Two upright rails carry the deck of a small toy excavator. This part stands crosswise between them at mid-length, keeps them parallel and supports the deck's middle.

Heights are from the table:
- The rails' inner faces are 134 mm apart. Each has an upright slot, 18.2 × 3.05 mm, centred at 16 mm.
- The deck's underside is at 32 mm, with a crosswise slot of the same size on the centreline. Rails and deck are 3 mm thick.
- A 5 mm water tube runs lengthwise on the centreline at 14 mm.

Children assemble it without clamps, so the rails must stay tight while the joint sets. The load is a hand leaning on the deck. Yearly need: 1,500.

I cut this from 3 mm MDF on the laser, to suit the 3.05 mm slots. The plate is 134 mm between shoulders, so the shoulders set the rails' spacing and the tabs locate them. It is 32 mm deep, reaching from table to deck, so a hand pressing on the deck is carried straight down.

An 18 mm tab enters each rail and a third enters the deck. All three have a 0.4 mm lead-in to help small hands.

PVA makes the joint, but it needs time. Each rail tab therefore has a slit 1.5 mm wide and 8 mm deep. A 2.2 × 6.5 mm tapping screw bites in it, and its head pulls the rail home until the glue has set.

The tube passes through a 10 mm hole at 14 mm height. It leaves 9 mm of board below and 13 mm above.

CAD program (CadQuery, mm):

```python
"""Cross member. Origin at the middle of the plate, 16 mm above the table; x points up, y from rail to rail."""

import cadquery as cq

T = 3
BIG_TAB = 18
TAB_LEAD = 0.4
SLIT_W = 1.5
SLIT_DEPTH = 8
DECK_TOP = 35
RAIL_GAP = 134
RAIL_H = DECK_TOP - T
TUBE_HOLE_D = 10
TUBE_UNDER_Z = 14


def tab(length, root, angle):
    """A tab with a lead-in, from the middle of its root toward an angle."""
    half = length / 2
    return (
        cq.Workplane("XY")
        .polyline([(0, -half), (T - TAB_LEAD, -half), (T, TAB_LEAD - half), (T, half - TAB_LEAD), (T - TAB_LEAD, half), (0, half)])
        .close()
        .extrude(T / 2, both=True)
        .rotate((0, 0, 0), (0, 0, 1), angle)
        .translate((root[0], root[1], 0))
    )


slit_y = RAIL_GAP / 2 + T - SLIT_DEPTH / 2

member = (
    cq.Workplane("XY")
    .box(RAIL_H, RAIL_GAP, T)  # as deep as the rails
    .union(tab(BIG_TAB, (0, -RAIL_GAP / 2), -90))
    .union(tab(BIG_TAB, (0, RAIL_GAP / 2), 90))
    .union(tab(BIG_TAB, (RAIL_H / 2, 0), 0))
    .faces(">Z")
    .workplane(origin=(0, 0, 0))
    .pushPoints([(0, -slit_y), (0, slit_y)])
    .rect(SLIT_W, SLIT_DEPTH)
    .cutThruAll()
    .faces(">Z")
    .workplane(origin=(TUBE_UNDER_Z - RAIL_H / 2, 0, 0))
    .hole(TUBE_HOLE_D)
)

result = member
```
